Two taper roller bearings carry the spindle of a winding machine, a 30210 in front and a 30209 at the rear. A nut on the spindle draws their inner rings toward each other. The spacer between those rings decides how tightly the bearings are preloaded.

- Nominal distance between the inner rings: 239 mm. Ring widths and housing vary, so the length is settled for each machine.
- The spindle measures 47 mm between the bearings. The spacer goes on from the rear, over a 45 mm journal.
- The cages stand out past the rings: stay within 54 mm diameter at the rear ring and 58 mm at the front one.
- Elsewhere the housing's bore leaves 78 mm.
- The spindle can be pulled forward with 4.7 kN. Allow a clamping force of 10 kN, about twice that.
- It turns with the spindle at 200 rpm, in grease.
- Yearly need: 30.

Length is what counts: a spacer that is too long leaves the bearings loose, and one too short overloads them. So this is a plain sleeve whose ends are ground until the preload is right. Grinding also makes the ends parallel, so the rings aren't tilted.

Each bearing may be 0.2 mm wider overall and its inner ring 0.12 mm narrower, so the gap can grow by 2 × 0.32 = 0.64 mm, and a sleeve of 239 mm would then be too short. So I turn it to 240 mm, which leaves 0.36 mm even then for the housing's own variation and for truing the ends.

I turn it from C45 tube of 57.15 mm outside and 47.6 mm bore. Both diameters stay as bought. The bore clears the 47 mm spindle by 0.3 mm all round, so the sleeve slides on from the rear and needs no fit of its own.

The tube's outside passes the front cage but would foul the rear one. There I turn the last 11 mm down to 53 mm. The millimetre to be ground off is at this end, so about 10 mm remain.

That nose is also the weakest place. Its end gets its 0.5 mm chamfer again after grinding, and bears on a ring of 52 by 47.6 mm, or 342 mm². At 10 kN this is 29 N/mm², little for C45.

CAD program (CadQuery, mm):

```python
"""Bearing spacer. Ground to length, it sets the preload."""

import cadquery as cq

HOUSING_X = (-240, 38)
FRONT_RINGS, REAR_RINGS = (20, 17), (19, 16)  # ISO 355: widths of cone and cup
SPACER_X = (HOUSING_X[0] + REAR_RINGS[0], HOUSING_X[1] - FRONT_RINGS[0])  # from cone to cone
SPACER_TUBE, SPACER_NOSE = (57.15, 47.625), (53, 10)  # the nose clears the cage of the 30209
GRIND_STOCK = 1  # on the nose's end, to be ground off until the preload is right

edge = 0.5

result = (
    cq.Workplane("YZ", origin=(SPACER_X[0] - GRIND_STOCK, 0, 0))
    .circle(SPACER_NOSE[0] / 2)
    .extrude(SPACER_NOSE[1] + GRIND_STOCK)
    .faces(">X")
    .workplane()
    .circle(SPACER_TUBE[0] / 2)
    .extrude(SPACER_X[1] - SPACER_X[0] - SPACER_NOSE[1])
    .faces("<X or >X")
    .edges()
    .chamfer(edge)
    .faces(">X")
    .workplane()
    .hole(SPACER_TUBE[1])
)
```
